Between a spur gear and a pair of angular contact bearings on a tool spindle, we need a part that sets their distance of 8 mm and keeps the gear's grease away from the bearings, which are greased for life. Measured from the gear's flat face, the shaft is 17 mm from 0.5 mm on, the housing has a 28 mm bore from 6 to 8 mm, and the first bearing starts at 8 mm, with its inner ring reaching out to 21.1 mm in diameter and its fixed outer ring starting at 27.2 mm. The part turns with the shaft at up to 5,000 rpm, enters the housing on it through the 28 mm bore, and is squeezed by 5.4 kN of clamping plus 800 N of drilling thrust; the tool may run out by only 0.01 mm, and 300 spindles are built a year.

The spacer is a stepped ring. Its 27.4 mm rim passes through the 28 mm housing bore and then runs in it with 0.3 mm of air all round, over a length of 1.5 mm. That narrow gap holds the gear's grease back without a rubbing seal.

A rim of that size can't go right up to the bearing, because it would rub on the outer ring, which starts at 27.2 mm. The last 0.5 mm is therefore a 21 mm neck, which touches the inner ring only. The neck is also the smallest section: 6,200 N on 118 mm2 is 53 MPa, which C45 carries without hardening.

It is turned and bored from bar, with a bore of 17.05 mm that slides onto the shaft. Both faces are then ground parallel, since a wedge-shaped spacer under 5.4 kN would bend the shaft and use up the runout allowed at the tool.

CAD program (FreeCAD, mm):

```python
"""Inner spacer. Its neck meets the bearing at z = 0, and its rim meets the gear's flat face at z = 8."""

import FreeCAD as App
import Part
from FreeCAD import Vector

NOSE_BEARING_WIDTH = 7
INPUT_Y = 81
MITRE_MOUNTING = 26  # from the back face to the mate's axis
SPUR_FACE, SPUR_HUB_WIDTH = 8, 14
MITRE_BACK_Y = INPUT_Y - MITRE_MOUNTING
SPUR_Y = MITRE_BACK_Y - SPUR_HUB_WIDTH  # the front of both spur gears' teeth
FOOT_END_Y = 80
RING_L = 9
INNER_SPACER_Y = SPUR_Y + SPUR_FACE
SHOULDER_Y = FOOT_END_Y - RING_L
ABUTMENT_Y = SHOULDER_Y - 2 * NOSE_BEARING_WIDTH
INNER_SPACER_BORE = 17.05
INNER_SPACER_D = 27.4  # its rim runs close in the housing and keeps the gears' grease out
INNER_SPACER_WIDTH = ABUTMENT_Y - INNER_SPACER_Y
SPACER_NECK = (21, 0.5)
SPACER_STEPS = [SPACER_NECK, (INNER_SPACER_D, INNER_SPACER_WIDTH - SPACER_NECK[1])]


def stepped(steps, start=0):
    """Cylinders (diameter, length), one after the other along z."""
    cylinders = []
    for d, length in steps:
        cylinders.append(Part.makeCylinder(d / 2, length, Vector(0, 0, start)))
        start += length
    return cylinders[0].multiFuse(cylinders[1:]).removeSplitter()


spacer = stepped(SPACER_STEPS)
spacer = spacer.cut(Part.makeCylinder(INNER_SPACER_BORE / 2, INNER_SPACER_WIDTH + 2, Vector(0, 0, -1)))

result = spacer
Part.show(result)
```
